At each end of a servo motor's stator pack, a plate must keep the windings off the steel and off a 35.2 mm rotor, at up to 130 °C; 40,000 are needed a year. With 0° in the middle of a slot, the pack has a 36 mm bore, twelve teeth 4.2 mm wide between 19 and 24.7 mm from the axis, slot mouths of 2 mm, and radial slots 1.2 mm wide and 1.5 long at a radius of 25.8 mm, at 15° and every 60° on. Aramid paper 0.18 mm thick lines the winding slots and runs on through the plates. Each tooth gets 41 turns of 0.55 mm enamelled wire, built up 1.8 mm at its inner end and 3 mm at its outer end; at one end only, twelve 0.8 mm pins stand at a radius of 25.75 mm, 12° either side of every second slot, and a ring board rests 4.3 mm above the pack; the surrounding bore is at least 54 mm.

Heat and thin sections point to PPS-GF40, injection moulded, one form for both ends. The plate over the teeth is only 0.8 mm thick, to keep the turns short.

An inner fence, 3 mm high, stands above the 2.6 mm that plate and wire reach there. The outer rim rises to 4.3 mm, which backs the coils and carries the board. Round the pins it drops to 2.8 mm, leaving room to wrap the wire ends, and the pin holes are 2.2 mm deep. The edges that the wire bends round have a 0.6 mm radius to spare its enamel.

Three tapered pegs, 1.15 mm at the root and 1.5 mm long, enter the pack's radial slots. They can shift along the slots but not across them, so the plate stays centred however much it has shrunk.

The outside is 53.7 mm. A flat 0.4 mm deep on the rim keeps the gate's scar out of the bore.

Upright walls 3 and 4.3 mm high would drag in the mould, as PPS-GF40 is stiff, so fence and rim thin toward their tops by 1° a side. That takes about 0.04 mm a side off the fence's top. Only the lowest 0.9 mm stays upright, which is the plate's thickness and 0.1 mm more for the rounded edges to end on; so short a wall still lets go.

The part in CadQuery (millimetres):

```python
"""Insulator. An end plate of the stack, with a slot on x; the flat for its gate lies at -y, clear of pins and pegs."""

import math
import cadquery as cq

FRAME = 60
CORE_DRAFT = 3
MOULD_DRAFT = 1
GATE_FLAT = 0.4  # sinks the gate's scar on a ring that sits in a bore
LOCK_D = 1.2
SLOTS, STATOR_TURN = 12, 15  # turned from a tooth on x to a slot on x
PAIRS = SLOTS // 2
STATOR_BORE, TOOTH_W, TOOTH_TIP, TOOTH_ROOT, SLOT_MOUTH = 36, 4.2, 19, 24.7, 2
YOKE_LOCK_R = 25.8  # behind the teeth, in turn an interlock and a slot for the insulator's peg
INSULATOR_OD, INSULATOR_ID, INSULATOR_T, FENCE_H, RIM_H = 53.7, 36.4, 0.8, 3, 4.3
FOOT_H = INSULATOR_T + 0.1  # fence and rim are upright up to here, where the rounded edges end on them, and drafted above
PEG_PLAY, PEG_L, PIN_SEAT_H, PIN_SEAT_W = 0.05, 1.5, 2.8, 3
WINDING_EDGE_R = 0.6  # the insulator's edges, round which the wire bends
PIN_D = 0.8
PIN_FLOOR = 0.6
PIN_R = 25.75
PIN_TURN = 12


def tan(degrees):
    return math.tan(math.radians(degrees))


def turned(point, degrees):
    c, s = math.cos(math.radians(degrees)), math.sin(math.radians(degrees))
    return point[0] * c - point[1] * s, point[0] * s + point[1] * c


def around(point, count, first=0):
    return [turned(point, first + k * 360 / count) for k in range(count)]


PEGS = around((YOKE_LOCK_R, 0), 3, STATOR_TURN)
PINS = around((PIN_R, 0), PAIRS, -PIN_TURN) + around((PIN_R, 0), PAIRS, PIN_TURN)  # the starts of the six pairs, then their ends
TEETH = [STATOR_TURN + k * 360 / SLOTS for k in range(SLOTS)]
Z_AXIS = (0, 0, 0), (0, 0, 1)


def slot_corners(inset=0, mouth=SLOT_MOUTH):
    """The slot that follows the tooth on x, from inside the bore round to inside the bore."""
    half = 180 / SLOTS
    lip = lambda x: (x, x * tan(half) - mouth / 2 / math.cos(math.radians(half)))
    tip, root, flank = TOOTH_TIP + inset, TOOTH_ROOT - inset, TOOTH_W / 2 + inset
    side = [lip(STATOR_BORE / 2 - 2), lip(tip), (tip, flank), (root, flank)]
    return [*side, (root, root * tan(half)), *[turned((x, -y), 2 * half) for x, y in side[::-1]]]


def over_corners(flat_r):
    """The diameter over corners of the polygon whose flats, one per tooth, lie at flat_r."""
    return 2 * flat_r / math.cos(math.pi / SLOTS)


# the rim above its foot, drafted inside and out
rim_h = RIM_H - FOOT_H
on_foot = cq.Workplane(origin=(0, 0, FOOT_H))
rim = (
    on_foot.circle(INSULATOR_OD / 2)
    .extrude(rim_h, taper=MOULD_DRAFT)
    .intersect(
        cq.Workplane(origin=(0, GATE_FLAT, FOOT_H))
        .rect(FRAME, INSULATOR_OD)
        .extrude(rim_h, taper=MOULD_DRAFT)
    )
)
rim = rim.cut(
    cq.Workplane(origin=(0, 0, FOOT_H))
    .polygon(SLOTS, over_corners(TOOTH_ROOT))
    .workplane(offset=rim_h)
    .polygon(SLOTS, over_corners(TOOTH_ROOT + rim_h * tan(MOULD_DRAFT)))
    .loft(ruled=True)
)

# it drops round the pins; between them it backs the coils and carries the board
seat_h = RIM_H - PIN_SEAT_H
seat_growth = 2 * seat_h * tan(MOULD_DRAFT)
pin_seat = (
    cq.Workplane(origin=(PIN_R, 0, PIN_SEAT_H))
    .rect(2 * PIN_SEAT_W, PIN_SEAT_W)
    .workplane(offset=seat_h)
    .rect(2 * PIN_SEAT_W + seat_growth, PIN_SEAT_W + seat_growth)
    .loft(ruled=True)
)
for side in (-1, 1):
    for k in range(PAIRS):
        rim = rim.cut(pin_seat.rotate(*Z_AXIS, side * PIN_TURN + k * 360 / PAIRS))

# the plate, as high as the feet of the fences and of the rim that holds the pins
insulator = (
    cq.Workplane()
    .circle(INSULATOR_OD / 2)
    .circle(INSULATOR_ID / 2)
    .extrude(FOOT_H)
    .intersect(cq.Workplane(origin=(0, GATE_FLAT, 0)).rect(FRAME, INSULATOR_OD).extrude(FOOT_H))
)
slot = cq.Workplane().polyline(slot_corners()).close().extrude(FOOT_H)
for turn in TEETH:
    insulator = insulator.cut(slot.rotate(*Z_AXIS, turn))

# between the feet it is lower, with rounded edges for the wire
insulator = insulator.cut(
    cq.Workplane(origin=(0, 0, INSULATOR_T))
    .polygon(SLOTS, over_corners(TOOTH_ROOT))
    .polygon(SLOTS, over_corners(TOOTH_TIP))
    .extrude(FOOT_H - INSULATOR_T)
)
insulator = (
    insulator.edges()
    .filter(
        lambda e: abs(e.Center().z - INSULATOR_T) < 0.01
        and abs(e.Length() - (TOOTH_ROOT - TOOTH_TIP)) < 0.01
    )
    .fillet(WINDING_EDGE_R)
)

# fences that keep the wire off the rotor
fence_r = INSULATOR_ID / 2
tip_x, tip_y = slot_corners()[1]
bore_x, bore_y = turned((fence_r, 0), 180 / SLOTS - math.degrees(math.asin(SLOT_MOUTH / 2 / fence_r)))
fence = (
    cq.Workplane(origin=(0, 0, FOOT_H))
    .moveTo(tip_x, -tip_y)
    .lineTo(tip_x, tip_y)
    .lineTo(bore_x, bore_y)
    .threePointArc((fence_r, 0), (bore_x, -bore_y))
    .close()
    .extrude(FENCE_H - FOOT_H, taper=MOULD_DRAFT)
)
# on their feet, the drafted fences and rim
for turn in TEETH:
    insulator = insulator.union(fence.rotate(*Z_AXIS, turn))
insulator = insulator.union(rim)

insulator = insulator.cut(
    cq.Workplane(origin=(0, 0, PIN_FLOOR)).pushPoints(PINS).circle(PIN_D / 2).extrude(PIN_SEAT_H)
)
insulator = insulator.union(
    cq.Workplane().pushPoints(PEGS).circle((LOCK_D - PEG_PLAY) / 2).extrude(-PEG_L, taper=CORE_DRAFT)
)

result = insulator
```
